Three motor leads pass from the winding room through an aluminium wall into the connector box. The slot they use must be closed, and the leads kept off its edges and apart from each other.

The slot is 14 × 5 mm with round ends, in a wall 6.6 mm thick at its thinnest. The leads are 2.2 mm across their insulation and stand in a row along the slot, 4.2 mm apart. They are already welded to the winding when the wall is fitted, so the closing piece goes on over their free ends, from the box side. On the winding side nothing may stand out of the wall.

Expect 90 °C, vibration and a trace of oil. There is no pull on the leads. One per motor, 20,000 a year.

A soft plug with a hole for each lead closes the slot and cushions the leads in one piece. NBR stands the oil and the temperature, and compression moulding makes small plain plugs like this cheaply.

The body is 13.9 × 4.9 mm, 0.05 mm smaller all round than the slot, so it pushes in by hand; sealant fills the rest. It is 6.5 mm long and so ends inside the 6.6 mm wall. A lip 0.7 mm thick, standing 0.7 mm beyond the slot's edge, stops it on the box side and covers the metal edge.

The holes are 2.3 mm on the leads' own 4.2 mm pitch. A play of 0.1 mm lets the bush slide down over the free ends without stripping them. Between the holes 1.9 mm of rubber remains, and 1.3 mm beside them, enough to keep each lead off its neighbour and off the wall.

The part in OpenSCAD (millimetres):

```openscad
// Lead bush. Fills the slot in the rear bracket and holds each lead in a hole of its own; z = 0 is the underside of its lip.

$fn = 96;
eps = 0.01;

LEADS = 3;
LEAD_PITCH = 4.2;
LEAD_SLOT_L = 14;
LEAD_SLOT_W = 5;
BUSH_HOLE = 2.3;
BUSH_L = 6.5;
BUSH_LIP = 0.7;
BUSH_PLAY = 0.1;

module slot(l, w) {
    hull()
        for (x = [-1, 1] * (l - w) / 2)
            translate([x, 0]) circle(d = w);
}

difference() {
    union() {
        translate([0, 0, -BUSH_L])
            linear_extrude(BUSH_L + eps)
                slot(LEAD_SLOT_L - BUSH_PLAY, LEAD_SLOT_W - BUSH_PLAY);
        linear_extrude(BUSH_LIP)
            slot(LEAD_SLOT_L + 2 * BUSH_LIP, LEAD_SLOT_W + 2 * BUSH_LIP);
    }
    for (k = [0 : LEADS - 1])
        translate([(k - (LEADS - 1) / 2) * LEAD_PITCH, 0, -BUSH_L - eps])
            cylinder(d = BUSH_HOLE, h = BUSH_L + BUSH_LIP + 2 * eps);
}
```
